Focused sound reaches a microplate through a jet of water, and this nozzle forms the jet round an aluminium transducer. Measured down from its tip, the transducer has a 9 mm stem from 5 mm, with a 7.8 mm lens focusing 15 mm above the tip; an 11.92 mm collar with a 1.5 mm O-ring at 56 mm; and a 14.5 mm flange from 62 to 66 mm. An M16x1 cap presses on the flange from below.

A lift with a 20 mm bore holds the nozzle from 54 mm down, and moves it 4 mm down and 8 mm up through a basin's 20.1 mm bore, at rest 16 to 33 mm below the tip, which must stay sealed. An M5 barb at the side brings 0.9 l/min at 0.3 bar. Water must rise 12.5 mm. At the top, the tip stands 5 mm inside a plate frame, whose edges come within 6.8 mm of the axis. Make 40 a year.

The aluminium lens stands in water, and a nozzle of another metal round it would drive corrosion. PEI avoids that, and is stiff enough to be turned to close fits and threaded.

The mouth is 6 mm wide: 15,000 mm³/s / 28.3 mm² = 530 mm/s, which lifts water 14 mm against the 12.5 mm needed. It trims the edge of the sound cone slightly.

The top 7.5 mm is at most 13 mm across, so it enters the frame with 0.3 mm to spare. Inside, a 10.2 mm throat leaves 0.6 mm round the stem and a 1.4 mm wall. Below the neck the body is 19.98 mm, to slide in basin and lift.

The outer O-ring groove lies 26 mm down, where the ring stays inside the basin's bore over the whole travel. Both rings are squeezed from 1.5 to 1.2 mm. A cone at the foot of the 12 mm bore leads the transducer's ring in.

The inlet is 48 mm down, between basin and lift, on a flat that seats the barb's seal.

The model, in CadQuery:

```python
"""Nose."""

import cadquery as cq

NOSE_D = 20
NOSE_L = 80
NOSE_BORE = 12
NOSE_SEAT = -62
INLET_Z = -48
NOSE_RING = -26
NOSE_MOUTH = 6
NOSE_THROAT = 10.2
NOSE_GROOVE = 17.7
INLET_FLAT = 9
NOSE_TIP, NOSE_NECK, THROAT_Z = 13, -11.5, -3  # the tip rises inside the frame, to 0.5 under the plate's skirt


def turned(*profile):
    """Revolves (diameter, z) points about z."""
    return (
        cq.Workplane("XZ")
        .polyline([(d / 2, z) for d, z in profile])
        .close()
        .revolve(360, (0, 0, 0), (0, 1, 0))
    )


d = NOSE_D - 0.02
body = turned(
    (NOSE_MOUTH, 0), (NOSE_TIP - 4, 0), (NOSE_TIP, -2), (NOSE_TIP, NOSE_NECK + 4), (d, NOSE_NECK),
    (d, NOSE_RING + 1), (NOSE_GROOVE, NOSE_RING + 1), (NOSE_GROOVE, NOSE_RING - 1), (d, NOSE_RING - 1), (d, -NOSE_L),  # O-ring 17x1.5
    (16, -NOSE_L), (16, -NOSE_L + 9), (15, -NOSE_L + 9), (15, NOSE_SEAT),  # M16x1 for the cap
    (NOSE_BORE + 1, NOSE_SEAT), (NOSE_BORE, NOSE_SEAT + 1), (NOSE_BORE, NOSE_NECK),
    (NOSE_THROAT, NOSE_NECK + 0.5), (NOSE_THROAT, THROAT_Z),
    (NOSE_MOUTH, THROAT_Z + 0.3 * (NOSE_THROAT - NOSE_MOUTH)),
)

# seat of the barb's seal
seat = cq.Workplane("YZ", origin=(-NOSE_D, 0, INLET_Z)).rect(12, 10).extrude(NOSE_D - INLET_FLAT)
inlet = cq.Workplane("YZ", origin=(-NOSE_D / 2, 0, INLET_Z)).circle(5 / 2).extrude(NOSE_D / 2)

result = body.cut(seat).cut(inlet)
```
